Our pipe welding frame rolls on two wheels at one end. The other end needs a foot that keeps it level and stops it rolling on soil or gravel.

Take the floor as datum. The foot fixes to the outer face of a vertical steel end plate, 10 mm thick. The plate's lower edge is 144 mm above the floor and 336 mm wide. It has two 9 mm holes, 165 mm above the floor and 75 mm to each side of the middle. Nothing may stand out more than 20 mm from the plate, fasteners aside; under the frame there is free room for 100 mm inward.

With pipes loaded, the foot carries up to 1,500 N, which on uneven ground may come at its very edge. It lives in wet mud. We need 400 a year.

The foot has to reach 144 mm down from the plate and spread 1,500 N on soft ground, while adding little length. One bent plate does both. The upright lies on the plate's outer face, and the toe turns inward under the frame, so only 8 mm stands out.

I make it 250 mm wide, with a toe of 64 mm. If the load comes at the toe's tip, its lever to the middle of the upright is 60 mm: 90 N·m on 250·8²/6 = 2,667 mm³, or 34 N/mm². Keeping the frame from rolling adds a push along the ground, at most some 0.6 of the load: 900 N, 144 mm below the plate's edge, or 130 N·m more. Together, 220 N·m make 82 N/mm². S235 at 8 mm is still ample. The upright rises to 185 mm, so it overlaps the plate by 41 mm. It heels on the plate's lower edge, 21 mm below the screws, which puts 5.2 kN in each M8, a quarter of the proof load at class 8.8.

The blank is laser-cut with its two 9 mm holes and bent once, to 10 mm inside radius. Powder coat keeps the mud off the upright. Gravel will scrape it from the sole, where the 8 mm can spare some rust.

The model, in CadQuery:

```python
"""Foot."""

import cadquery as cq

SIDES = (-1, 1)  # to each side of the foot's middle
CLEAR = {6: 6.6, 8: 9, 10: 11, 12: 13}
FOOT_T, FOOT_W, FOOT_H, FOOT_TOE = 8, 250, 185, 64
FOOT_BEND_R = 10
FOOT_BOLT_Y, FOOT_BOLT_Z = 75, 165

foot = (
    cq.Workplane("XZ")
    .polyline([(0, 0), (FOOT_TOE, 0), (FOOT_TOE, FOOT_T), (FOOT_T, FOOT_T), (FOOT_T, FOOT_H), (0, FOOT_H)])
    .close()
    .extrude(FOOT_W / 2, both=True)
)
foot = foot.edges("|Y").edges(cq.selectors.NearestToPointSelector((FOOT_T, 0, FOOT_T))).fillet(FOOT_BEND_R)
foot = foot.edges("|Y").edges(cq.selectors.NearestToPointSelector((0, 0, 0))).fillet(FOOT_BEND_R + FOOT_T)

bolt_holes = (
    cq.Workplane("YZ")
    .pushPoints([(side * FOOT_BOLT_Y, FOOT_BOLT_Z) for side in SIDES])
    .circle(CLEAR[8] / 2)
    .extrude(FOOT_T)
)

result = foot.cut(bolt_holes)
```
